A pool robot's water jet leaves through a round outlet at each end. The outlet needs a ring that carries a flap valve, guards the propeller and turns by hand to trim the course. Distances are outward from the spout's end.

- Duct flange: 71 mm across, from 3.5 to 6.5, with its front edge bevelled. The spout round it has a bore of 76.7 mm and is 82 mm outside.
- A 60 × 3 mm sponge ring seals on the flange's front and needs about a third of squeeze.
- Flap: a disc of 61 mm, 2 mm thick, seated at 11. It hinges 26 mm below the centre at 14.8; its knuckle is 34 mm long. A heel on the knuckle reaches 6.5 mm from the hinge's axis; it lands on the ring at 11 and so stops the flap at 70° open. The hinge pins' heads, 6.6 mm across and 9 long, are cemented in at both sides.
- The propeller turns 40 mm behind the flap's seat. No child's finger may reach it: slots stay under 8 mm.
- The bore is 52 mm; only guard and hinge may stand in it. The ring comes off for service. Sun and chlorine; 60,000 a year.

One ASA moulding does all of it; ASA keeps its strength and colour in the sun and takes solvent cement for the hinge pins.

Four fingers in the skirt snap behind the duct's flange with barbs of 0.4 mm. The barbs are ramped both ways, so the ring also prises off. Since they grip all round the flange, the ring can turn. The sponge ring has 2 mm of height, a squeeze of a third, and its friction holds the setting.

Five bars and a cross bar span the bore behind the flap. At 8.7 mm pitch and 1.6 mm width they leave slots of about 7.1 mm, and just under 8 at the sides.

The flap's disc lies in a recess, 0.5 mm below the ring's face, where its edge isn't easily caught. A pocket at the bottom clears its knuckle and stops its heel, and a trough at each side takes a pin's head. Flutes round the rim give wet fingers a grip; they leave out the bottom, where the hinge sits. In the mould a sleeve behind the skirt draws back first, so the fingers can spring off the core.

CAD program (CadQuery, mm):

```python
"""Nozzle ring."""

import math
import cadquery as cq

WALL = 2.5
DRAFT = 1.0
SPOUT_R = 41
RING_R, RING_CREST, RING_L, RING_BORE, RING_SILL, FLUTES, FLUTE_TILT = 42.2, 2.5, 13.5, 26, -21, 30, 13
FLANGE_R, FLANGE_T, NOZZLE_SEAL, SKIRT_GROOVE = 35.5, (3.5, 6.5), (60, 3), 9.5  # the duct's end inside the ring
FINGERS, FINGER_ARC, FINGER_BARB = 4, 13, 0.4  # snap fingers in the ring's skirt: about 70 N on and 170 N off
GUARD_BARS, GUARD_PITCH, GUARD_W = 5, 8.7, 1.6  # slots under 8, 40 from the propeller (ISO 13857)
FLAP_R = 30.5
FLAP_SEAT = 11
HEEL_R = 1.2
HEEL_REACH = 4.6
HINGE_HEAD = (6.6, 9)
HINGE_V = -26
HINGE_T = 14.8
KNUCKLE_X = 17
KNUCKLE_PLAY = 0.3


def sin(angle):
    return math.sin(math.radians(angle))


def cos(angle):
    return math.cos(math.radians(angle))


def lean(height, angle=DRAFT):
    return height * math.tan(math.radians(angle))


def level(z, x=0, y=0):
    return cq.Plane(origin=(x, y, z), xDir=(1, 0, 0), normal=(0, 0, 1))


def under(z, x=0, y=0):
    return cq.Plane(origin=(x, y, z), xDir=(1, 0, 0), normal=(0, 0, -1))


def lathe(corners, arc=360):
    """Revolves (radius, height) corners about the z axis."""
    return cq.Workplane("XZ").polyline(corners).close().revolve(arc, (0, 0, 0), (0, 1, 0))


def block(plane, width, depth, height, draft=DRAFT):
    """A rib, pad or pocket of width x depth at the plane; it narrows by the draft."""
    less = 2 * lean(height, draft)
    return (
        cq.Workplane(plane)
        .rect(width, depth)
        .workplane(offset=height)
        .rect(width - less, depth - less)
        .loft(ruled=True)
    )


def hinge_seats():
    """The recess for the flap's knuckle and heel, and a trough at each side in which a pin's head is cemented."""
    low, half = HINGE_V - HEEL_REACH - HEEL_R - 1, KNUCKLE_X + KNUCKLE_PLAY
    reach = half + HINGE_HEAD[1] + 0.1
    recess = block(level(FLAP_SEAT, 0, (low + RING_SILL) / 2), 2 * half, RING_SILL - low, 5, draft=-DRAFT)
    trough = (
        cq.Workplane("YZ", origin=(-reach, HINGE_V, HINGE_T))
        .circle((HINGE_HEAD[0] + 0.06) / 2)
        .extrude(2 * reach)
    )
    return recess.union(trough)


def make_nozzle_ring():
    """The flap lies sunk in its face. The fingers' barbs are ramped both ways, so that the ring can be prised off to reach the propeller."""
    back, seat, catch, skirt, barb = FLAP_SEAT - WALL, FLANGE_T[1] + 0.2, FLANGE_T[0], FLANGE_R + 0.2, FLANGE_R - FINGER_BARB
    r0, r1 = NOZZLE_SEAL[0] / 2 - 0.2, NOZZLE_SEAL[0] / 2 + NOZZLE_SEAL[1] + 0.5
    ring = lathe([
        (SPOUT_R - 1.6, 0.5), (SPOUT_R + 0.5, 0.5), (RING_R, RING_CREST), (RING_R - 0.9, RING_L - 1),
        (SPOUT_R - 4.5, RING_L), (FLAP_R + 0.8, RING_L), (FLAP_R + 0.7, FLAP_SEAT),
        (RING_BORE, FLAP_SEAT), (RING_BORE + 0.1, seat), (r0, seat), (r0, back), (r1, back),
        (r1 + 0.1, SKIRT_GROOVE), (skirt - 0.13, SKIRT_GROOVE), (skirt, catch - 1),
        (skirt + 0.4, 0.8), (skirt + 1.1, 0.8), (skirt + 1.25, SKIRT_GROOVE), (SPOUT_R - 2.3, SKIRT_GROOVE),
    ])
    ring = ring.edges(cq.selectors.NearestToPointSelector((0, 0, RING_L - 1))).fillet(2)

    hook = lathe([
        (skirt + 0.5, 0.8), (skirt + 0.5, catch + 0.65), (barb, catch - 0.05 - FINGER_BARB),
        (barb, catch - 1), (skirt + 0.2, 0.8),
    ], arc=FINGER_ARC)
    slit = block(level(0.5, skirt + 0.3), 3.4, 1.2, SKIRT_GROOVE - 0.5)
    starts = [(k + 0.5) * 360 / FINGERS - FINGER_ARC / 2 for k in range(FINGERS)]
    for a in starts:
        ring = ring.union(hook.rotate((0, 0, 0), (0, 0, 1), a))
    for a in starts:
        for turn in (-0.5, FINGER_ARC + 0.5):
            ring = ring.cut(slit.rotate((0, 0, 0), (0, 0, 1), a + turn))

    radius = RING_R + 8.4
    turns = [a for a in (k * 360 / FLUTES for k in range(FLUTES)) if sin(a) > -0.6]
    inward = (-sin(FLUTE_TILT), 0, cos(FLUTE_TILT))
    flute = (
        cq.Workplane(cq.Plane(origin=(radius, 0, RING_CREST + 1), xDir=(0, 1, 0), normal=inward))
        .circle(16.6 / 2)
        .extrude(16)
    )
    for a in turns:
        ring = ring.cut(flute.rotate((0, 0, 0), (0, 0, 1), a))

    guard = block(under(FLAP_SEAT), 60, GUARD_W, FLAP_SEAT - seat)
    for k in range(GUARD_BARS):
        x = (k - (GUARD_BARS - 1) / 2) * GUARD_PITCH
        guard = guard.union(block(under(FLAP_SEAT, x), GUARD_W, 60, FLAP_SEAT - seat))
    guard = guard.union(block(under(FLAP_SEAT, 0, RING_SILL - 5), 60, 10, FLAP_SEAT - seat))
    guard = guard.intersect(cq.Workplane("XY").circle(RING_BORE + 1).extrude(RING_L))

    return ring.union(guard).cut(hinge_seats())


result = make_nozzle_ring()
```
